This flat plate joins the arms, electronics and top deck of a 103 g racing quadcopter. Positions are in mm from its centre, x toward the tail.

- Two arm pairs lie against its underside. M2 screws enter from below, 17.5 from the centre on the four diagonals and at (0, ±3.6). They must come out with the electronics in place.
- A circuit board, 3 mm above the plate, covers the two middle screws. Its corners reach 20.3 along both axes.
- M2 board screws stand at (±18.0, 0) and (0, ±18.0).
- M2 screws hold columns at (-31.5, ±10) and (33.5, 0).
- A locating peg, 1.9 across and 1.3 long, enters from above at (41, 0).
- A capacitor 6.3 across lies along the tail, from x = 23 to 30.
- Crash load: 30 N at an arm's end, 69 from the centre.
- Outdoor use; low weight matters. 300 a year.

The arm screws must come out while a board covers the upper ends of the middle two, so the threads have to stay in the plate. Six 3.0 mm holes take press nuts, whose 1.3 mm shanks fit within the 1.5 mm thickness.

The plate is routed from laminate sheet, ordered as woven carbon-fibre epoxy for stiffness at low weight. Routing needs no tooling, and every window corner has at least a 1.5 mm radius for the cutter.

The outline follows the loads. It is broad over the arm roots and runs out to 20.8 mm at the sides, just past the board's corners. It narrows to a tail 8 to 9 mm wide, enough for the capacitor and the peg. Three windows take out weight between the screw positions.

All other holes are 2.2 mm, clearance for M2. The same size at x = 41 gives the 1.9 mm peg 0.3 mm of play, so it goes in easily and still stops its part from turning.

The model, in build123d:

```python
"""Centre plate. Carbon plate on top of the arms, with nose and tail."""

import math
from build123d import *

M2_CLEAR = 2.2
PRESS_NUT_HOLE = 3
ROOT_BOLT_R = 17.5
INNER_BOLT_Y = 3.6
PLATE_T = 1.5
NOSE_X, NOSE_Y, TAIL_X = -31.5, 10, 33.5
PEG_X = 41
PLATE_EDGE = [(-38, 7, 6), (-33.5, 13.6, 3.5), (-22, 9.6, 14), (-16.4, 11.4, 2), (-14.6, 15.8, 3), (-5.5, 15.8, 4), (-2.4, 20.8, 2.8),
              (2.4, 20.8, 2.8), (5.5, 15.8, 4), (15.6, 15.8, 3.2), (15.6, 7.5, 4), (22, 4, 8), (40.5, 4.6, 2)]
PLATE_TIP = (45.2, 0, 1.5)
NOSE_WINDOW = [(-33, -5, 2), (-22.5, -5, 2), (-22.5, 5, 2), (-33, 5, 2)]
SIDE_WINDOW = [(6.5, 0, 1.5), (13.5, -6, 1.5), (13.5, 6, 1.5)]
STACK_PITCH = 25.5


def polar(radius, angle):
    return radius * math.cos(math.radians(angle)), radius * math.sin(math.radians(angle))


ARMS = {"front left": 225, "front right": 135, "rear right": 45, "rear left": 315}
OUTER_BOLTS = [polar(ROOT_BOLT_R, a) for a in ARMS.values()]
INNER_BOLTS = [(0, -INNER_BOLT_Y), (0, INNER_BOLT_Y)]
ROOT_BOLTS = OUTER_BOLTS + INNER_BOLTS
STACK_POSTS = [polar(STACK_PITCH / math.sqrt(2), a) for a in (0, 90, 180, 270)]
STANDOFFS = [(NOSE_X, -NOSE_Y), (NOSE_X, NOSE_Y), (TAIL_X, 0)]


def rounded_outline(corners):
    """A face inside corners (x, y, radius)."""
    with BuildSketch() as outline:
        with BuildLine():
            FilletPolyline([c[:2] for c in corners], radius=[c[2] for c in corners], close=True)
        make_face()
    face = outline.sketch.face()
    return face if face.normal_at().Z > 0 else -face


def both_sides(half, tip):
    return [*half, tip, *[(x, -y, r) for x, y, r in reversed(half)]]


with BuildPart() as plate:
    with BuildSketch():
        add(rounded_outline(both_sides(PLATE_EDGE, PLATE_TIP)))
        add(rounded_outline(NOSE_WINDOW), mode=Mode.SUBTRACT)
        for angle in (0, 180):
            add(rounded_outline(SIDE_WINDOW), rotation=angle, mode=Mode.SUBTRACT)
        with Locations(*STACK_POSTS, *STANDOFFS, (PEG_X, 0)):
            Circle(M2_CLEAR / 2, mode=Mode.SUBTRACT)
        with Locations(ROOT_BOLTS):
            Circle(PRESS_NUT_HOLE / 2, mode=Mode.SUBTRACT)
    extrude(amount=PLATE_T)

result = plate.part
```
